The arm of our folding quadcopter is a strip of an egg's skin when closed and holds a motor when open. Positions are for the closed arm, in mm: radius from the egg's axis, height from the floor.

- Egg: ellipsoid 50 across, 64 tall, centred at 36.
- Slot: 9.5 wide at height 36, 8.7 at its lower end (9.6), 9.0 at 57.7.
- Hinge: 1.2 pin across the slot, radius 15.3, height 56.2, carrying a coil 2.7 across and 5.6 long. Swing 86°, stopped by a ledge at pin height, radius 11.5 to 12.5.
- Catch: 3.2 wide, holding face at radius 10.25, top at 11.7.
- Closing stop: two ribs at radius 12.5, up to height 12.3, from 3.1 either side of the slot's middle outward. The closed tip needs 0.4 of overtravel before them, so that the catch can rise.
- Motor: 6 × 14, radial, height 30.2, shaft end at radius 8.9. Two 0.5 leads leave its outer end toward the hinge, by a nose 1.1 wide that sits 1.7 left of the motor's axis, seen from the egg's axis.
- Motor guard: covers 4.3 of the shaft end. Loops 4.2 wide with openings 2 wide, above and below, need a hold 9.4 from that end.

Lift: 0.5 N at the motor. 400,000 a year.

At 26 mm from the pin, 0.5 N makes 13 N mm. A plain 1 mm skin would bend by more than 1 mm, so each edge gets a rib about 1.15 mm wide, some 2.9 mm deep at the waist and deeper toward the hinge. The two ribs alone have 3.2 mm³, which gives 4 MPa. The strip is 8.8 mm wide and clears the slot by 0.35 mm a side at the waist.

I mould it in ABS along the motor's axis, so skin, ribs and motor sleeve all draw one way; only the pin holes need side cores. Four crush ribs in the sleeve grip the can. Three windows in the back let the mould form the two lugs for the guard and the clip for the leads.

A bar closes the root and lands on the ledge when the arm is open, so lift presses it home. At the tip, a hook reaches 0.7 mm below the catch's top, with a sloped lead-in for closing.

The part in build123d (millimetres):

```python
"""Arm."""

import math
from functools import cache
from build123d import *

EGG_R, EGG_H, WAIST = 25, 32, 36
WALL = 1.0
RIB = 0.9
DRAFT, FINE_DRAFT = 1.0, 0.6
TOP_Z = WAIST + EGG_H
CRUSH, CRUSH_PLAY = 0.2, 0.04  # a pressed bore's four ribs are this tight, and its wall has play
STOP_U = 12.9
HINGE_U, HINGE_Z, SWING = 15.3, 56.2, 86
PIN_HOLE = 1.4
KNUCKLE_R = PIN_HOLE / 2 + 1.15
NOTCH_Z = 60.65
ARM_HALF, ARM_HALF_ROOT, ARM_HALF_TIP = 4.4, 4.35, 4.1
ARM_DEPTH, ARM_TIP_Z, TIP_BLEND = 2.9, 9.9, 0.6
ARM_ROOT_Z, ROOT_CROWN, ROOT_BAR = 59.9, 0.2, 1.3  # a bar closes the root; open, it lies on the ledge, level with the pin
EDGE_RIB, EDGE_BLEND, RIB_DROP = 1.15, 0.3, 0.7  # the edge ribs deepen toward the root
HOOK_HALF, HOOK_U, HOOK_Z, LIP_Z = 2.5, 9.2, 11.9, 11.0
HOOK_LEAD_U, HOOK_LEAD_Z = 0.7, 0.8  # the lip's lead-in, which rides over the nose of the catch
GUSSET_U, GUSSET_Z = 11.8, 14.6
WINDOW_L, WINDOW_W, WINDOW_PITCH, CLIP_Z = 2.8, 2.2, 4.0, 50.2
CLIP_U, CLIP_T, CLIP_W = 20.0, 1.15, 1.6  # finger that holds the motor's leads
BARB_W = 0.7
BARB_H = 0.5
MOTOR_U, MOTOR_Z = 8.9, 30.2
MOTOR_D = 6
MOTOR_L = 14
MOTOR_SEAT = 2.9
OUTLET_V, OUTLET_SLIT = 1.7, 1.35  # the leads leave the end cap's side by a nose, which runs in a slit of the sleeve
SLEEVE_R, SLEEVE_Z = MOTOR_D / 2 + WALL, 4.5
LUG_R = 4.5
LUG_Z = 9.4
STRAP_R = 4.1
STRAP_HALF = 2.1
UP = (Align.CENTER, Align.CENTER, Align.MIN)
BEYOND = EGG_R + 2
MOTOR_PLANE = Plane(origin=(MOTOR_U, 0, MOTOR_Z), x_dir=(0, 0, -1), z_dir=(1, 0, 0))


def lean(depth, angle=DRAFT):
    return abs(depth) * math.tan(math.radians(angle))


def egg_u(z, inset=0.0, v=0.0):
    """How far out the skin, or a surface `inset` under it, lies at height z and v across."""
    return math.sqrt((EGG_R - inset) ** 2 * (1 - ((z - WAIST) / (EGG_H - inset)) ** 2) - v ** 2)


def polar(r, angle):
    return r * math.cos(math.radians(angle)), r * math.sin(math.radians(angle))


def level(z):
    return Plane.XY.offset(z)


def mirrored(half):
    """A section that is the same on both sides of v = 0."""
    return half + [(-v, z) for v, z in reversed(half)]


@cache
def egg(inset=0.0):
    with BuildPart() as solid:
        with BuildSketch(Plane.XZ.rotated((0, 0, 45))):
            with Locations((0, WAIST)):
                Ellipse(EGG_R - inset, EGG_H - inset)
            split(bisect_by=Plane.YZ)
        revolve(axis=Axis.Z)
    return solid.part


def boss(x, y, d, tip, root, angle=FINE_DRAFT):
    """A round boss or core pin that is d across at its tip and grows by its draft toward its root."""
    grown = d / 2 + lean(root - tip, angle)
    with BuildPart() as solid:
        with Locations((x, y, min(tip, root))):
            Cone(*((d / 2, grown) if tip < root else (grown, d / 2)), abs(root - tip), align=UP)
    return solid.part


def crush_ribs(d, mouth, floor):
    """Four sharp ribs along a bore for a smooth part of diameter d; they rise from the wall behind the mouth."""
    crest, foot, ramp = (d - CRUSH) / 2, d / 2 + 0.3, mouth + math.copysign(0.6, floor - mouth)
    with BuildPart() as rib:
        for z, tip in ((mouth, d / 2 + 0.15), (ramp, crest), (floor, crest)):
            with BuildSketch(level(z)):
                Polygon((tip, 0), (foot, -lean(foot - tip, 30)), (foot, lean(foot - tip, 30)), align=None)
        loft(ruled=True)
    return [Rot(0, 0, angle) * rib.part for angle in range(0, 360, 90)]


def along_u(section, u0, u1):
    """A section (v, z) drawn out along a slot."""
    with BuildPart() as solid:
        with BuildSketch(Plane.YZ.offset(u0)):
            Polygon(*section, align=None)
        extrude(amount=u1 - u0)
    return solid.part


def along_v(outline, v0, v1, rake=0):
    """An outline (u, z) drawn out across a slot; a list within it is a smooth curve. With a rake it runs outward from v1 on."""
    runs = [item if isinstance(item, list) else [item] for item in outline]
    with BuildPart() as solid:
        with BuildSketch(Plane.XZ.offset(-v1)):
            with BuildLine():
                for run, following in zip(runs, runs[1:] + runs[:1]):
                    if len(run) > 1:
                        Spline(*run)
                    Line(run[-1], following[0])
            make_face()
        extrude(amount=(v1 - v0) * math.hypot(1, rake), dir=Vector(rake, -1, 0).normalized())
    return solid.part


def web(outline, section):
    """An upright rib or wall: its outline seen from the side, and its drafted section."""
    with BuildPart() as solid:
        add(along_v(outline, -EGG_R, EGG_R))
        add(along_u(section, 0, BEYOND + 1), mode=Mode.INTERSECT)
    return solid.part


def rib_section(v, tip, root, thick=RIB):
    grown = thick / 2 + lean(root - tip, FINE_DRAFT)
    return [(v - thick / 2, tip), (v + thick / 2, tip), (v + grown, root), (v - grown, root)]


def arm_plan(channel=False):
    """The width of the arm, or of the channel between its edge ribs, drafted along X."""
    halves, sign = [(ARM_HALF_TIP, ARM_TIP_Z - 1), (ARM_HALF, MOTOR_Z), (ARM_HALF_ROOT, ARM_ROOT_Z - ROOT_CROWN - channel * ROOT_BAR)], 1
    if channel:
        halves, sign = [(v - EDGE_RIB - lean(EGG_R - egg_u(z), 2 * FINE_DRAFT), z) for v, z in halves], -1
    with BuildPart() as solid:
        for u in (EGG_R + 0.5, HOOK_U - 0.5):
            right = [(v - sign * lean(EGG_R - u, FINE_DRAFT), z) for v, z in halves]
            left = [(-v, z) for v, z in right]
            with BuildSketch(Plane.YZ.offset(u)):
                with BuildLine():
                    ThreePointArc(*right)
                    ThreePointArc(right[-1], (0, right[-1][1] + ROOT_CROWN), left[-1])
                    ThreePointArc(*left)
                    Line(left[0], right[0])
                make_face()
        loft(ruled=True)
    return solid.part


def arm_windows():
    """The three windows in the arm's back, through which the mould forms the clip's finger and the two lugs."""
    with BuildPart() as solid:
        for z, u in ((CLIP_Z, CLIP_U), (MOTOR_Z + WINDOW_PITCH, MOTOR_U + LUG_Z), (MOTOR_Z - WINDOW_PITCH, MOTOR_U + LUG_Z)):
            with BuildSketch(Plane.YZ.offset(BEYOND)):
                with Locations((0, z)):
                    Rectangle(WINDOW_W + 0.1, WINDOW_L + 0.1)
            extrude(amount=u - BEYOND, taper=FINE_DRAFT)
    return solid.part


def hook_way():
    """The notch in the arm's tip, through which the mould forms the hook's catching face."""
    face = HOOK_U + RIB
    with BuildPart() as solid:
        with BuildSketch(Plane.YZ.offset(BEYOND)):
            with Locations((0, HOOK_Z + lean(BEYOND - face))):
                Rectangle(2 * (HOOK_HALF + lean(BEYOND - face) + 0.05), 6, align=(Align.CENTER, Align.MAX))
        extrude(amount=face - BEYOND, taper=DRAFT)
    return solid.part


def pin_hole():
    with BuildPart() as solid:
        with Locations((HINGE_U, 0, HINGE_Z)):
            Cylinder(PIN_HOLE / 2, 4 * ARM_HALF, rotation=(90, 0, 0))
    return solid.part


hook_top, far, reach = HOOK_Z + WALL, EGG_R - MOTOR_U + 1, 8
stop_u = lambda z: HINGE_U - (z - HINGE_Z) / math.tan(math.radians(SWING))
with BuildPart() as channel:
    add(arm_plan(channel=True))
    add(egg(WALL), mode=Mode.INTERSECT)
    add(along_v([(0, hook_top - lean(HOOK_U)), (BEYOND, hook_top + lean(BEYOND - HOOK_U)), (BEYOND, TOP_Z), (0, TOP_Z)], -reach, reach), mode=Mode.INTERSECT)
with BuildPart() as knuckles:
    top, under = (HINGE_U, HINGE_Z + KNUCKLE_R), (HINGE_U + polar(KNUCKLE_R, 240)[0], HINGE_Z + polar(KNUCKLE_R, 240)[1])
    with BuildSketch(Plane.XZ):
        with BuildLine():
            ThreePointArc(top, (HINGE_U - KNUCKLE_R, HINGE_Z), under)
            Polyline(under, (under[0] + reach, under[1] - lean(reach, 30)), (under[0] + reach, top[1] + lean(reach)), top)
        make_face()
    extrude(amount=reach, both=True)
    add(egg(WALL / 2), mode=Mode.INTERSECT)
with BuildPart() as hook:
    hook_root = egg_u(HOOK_Z, WALL / 2, HOOK_HALF)
    add(along_v([(HOOK_U, hook_top), (HOOK_U, LIP_Z + HOOK_LEAD_Z), (HOOK_U + HOOK_LEAD_U, LIP_Z), (HOOK_U + RIB, LIP_Z), (HOOK_U + RIB, HOOK_Z - 0.2), (hook_root, HOOK_Z - 0.2),
                 (hook_root, hook_top + lean(hook_root - HOOK_U))], -reach, reach))
    with BuildSketch(level(ARM_TIP_Z)):
        Polygon(*[(u, v) for v, u in mirrored([(HOOK_HALF + lean(u - HOOK_U, FINE_DRAFT), u) for u in (HOOK_U, BEYOND)])], align=None)
    extrude(amount=reach, mode=Mode.INTERSECT)
    add(along_v([(GUSSET_U, hook_top - 0.2), (GUSSET_U + 0.3, hook_top + 0.6), *[(egg_u(z, WALL / 2), z) for z in (GUSSET_Z, hook_top - 0.2)]], -RIB / 2, RIB / 2))
with BuildPart() as sleeve:
    add(boss(0, 0, 2 * SLEEVE_R, SLEEVE_Z, far))
    # Ribs along the sleeve; the four above and below it guide the guard's loops
    for side in (1, -1):
        add(Rot(0, 0, 90 * side) * web([(SLEEVE_R - 0.5, SLEEVE_Z), (SLEEVE_R, SLEEVE_Z), (SLEEVE_R + 0.18, SLEEVE_Z + 0.6), (SLEEVE_R + 0.3, far), (SLEEVE_R - 0.5, far)], rib_section(0, SLEEVE_Z, far)))
        guide = web([(1.5, SLEEVE_Z), (STRAP_R - 0.5, SLEEVE_Z), (STRAP_R + 0.1, SLEEVE_Z + 1.4), (STRAP_R + 0.25, far), (1.5, far)], rib_section(side * (STRAP_HALF + 0.9), SLEEVE_Z, far, EDGE_RIB))
        add([guide, Rot(0, 0, 180) * guide])
    lug = along_v([(SLEEVE_R - 0.5, SLEEVE_Z), (SLEEVE_R + 0.2, SLEEVE_Z), (SLEEVE_R + 0.25, LUG_Z - 1.6), (LUG_R, LUG_Z - 0.6), (LUG_R, LUG_Z), (SLEEVE_R - 0.5, LUG_Z)], -RIB, RIB)
    add([lug, Rot(0, 0, 180) * lug])
with BuildPart() as mount:
    add(MOTOR_PLANE * sleeve.part)
    add(egg(WALL / 2), mode=Mode.INTERSECT)
with BuildPart() as bore:
    seat_r, seat_z = (MOTOR_D + CRUSH_PLAY) / 2, MOTOR_L - MOTOR_SEAT
    mouth_r = seat_r + lean(seat_z - SLEEVE_Z, FINE_DRAFT)
    with BuildSketch(Plane.XZ):
        Polygon((0, SLEEVE_Z), (mouth_r + 0.25, SLEEVE_Z), (mouth_r, SLEEVE_Z + 0.4), (seat_r, seat_z), (seat_r, MOTOR_L), (0, MOTOR_L), align=None)
    revolve(axis=Axis.Z)
    add([Rot(0, 0, 30) * rib for rib in crush_ribs(MOTOR_D, SLEEVE_Z + 0.5, MOTOR_L)], mode=Mode.SUBTRACT)
    add(along_u(rib_section(OUTLET_V, MOTOR_L, SLEEVE_Z - 1, OUTLET_SLIT), -STRAP_R - 0.6, -1.7))
with BuildPart() as tip_blends:
    with BuildSketch(Plane.YZ):
        with Locations((0, ARM_TIP_Z)):
            Rectangle(reach * 2, 2 * TIP_BLEND)
        with Locations((0, ARM_TIP_Z - 0.05)):
            RectangleRounded(2 * ARM_HALF_TIP + 0.1, reach, TIP_BLEND + 0.3, align=(Align.CENTER, Align.MIN), mode=Mode.SUBTRACT)
    extrude(amount=BEYOND)
with BuildPart() as arm:
    # A strip of the egg's skin with a rib along each edge
    add(egg())
    add(Pos(0, 0, -RIB_DROP) * egg(ARM_DEPTH), mode=Mode.SUBTRACT)
    add(along_v([(STOP_U, ARM_TIP_Z), (BEYOND, ARM_TIP_Z), (BEYOND, NOTCH_Z), (stop_u(NOTCH_Z), NOTCH_Z), (stop_u(HINGE_Z - 1), HINGE_Z - 1),
                 (STOP_U, HINGE_Z - 1)], -reach, reach), mode=Mode.INTERSECT)
    add(knuckles.part)
    add(arm_plan(), mode=Mode.INTERSECT)
    back = arm.faces().sort_by_distance((EGG_R + 1, 0, WAIST))[0]
    fillet(back.edges().sort_by(SortBy.LENGTH)[-2:], EDGE_BLEND)
    add([channel.part, tip_blends.part], mode=Mode.SUBTRACT)
    # Hook, with its gusset
    add(hook.part)
    add(hook_way(), mode=Mode.SUBTRACT)
    # Clip for the leads; its post stands on the side of the motor's outlet, toward which they pull
    post_v, finger_l = (WINDOW_W + CLIP_T) / 2, WINDOW_W + 0.3
    with BuildSketch(Plane.YZ.offset(CLIP_U - CLIP_T)):
        with Locations((post_v, CLIP_Z)):
            Rectangle(CLIP_T, CLIP_W)
    extrude(amount=egg_u(CLIP_Z, WALL / 2) - CLIP_U + CLIP_T)
    with BuildSketch(Plane.YZ.offset(CLIP_U - CLIP_T)):
        with Locations((post_v, CLIP_Z)):
            Rectangle(finger_l, CLIP_W, align=(Align.MAX, Align.CENTER))
    extrude(amount=CLIP_T)
    # Motor sleeve
    add(mount.part)
    add(MOTOR_PLANE * bore.part, mode=Mode.SUBTRACT)
    add(arm_windows(), mode=Mode.SUBTRACT)
    add(pin_hole(), mode=Mode.SUBTRACT)
    # Barb at the clip's tip
    with BuildSketch(Plane.YZ.offset(CLIP_U)):
        with Locations((post_v - finger_l + BARB_W / 2, CLIP_Z)):
            Rectangle(BARB_W, CLIP_W)
    extrude(amount=BARB_H, taper=5 * DRAFT)

result = arm.part
```
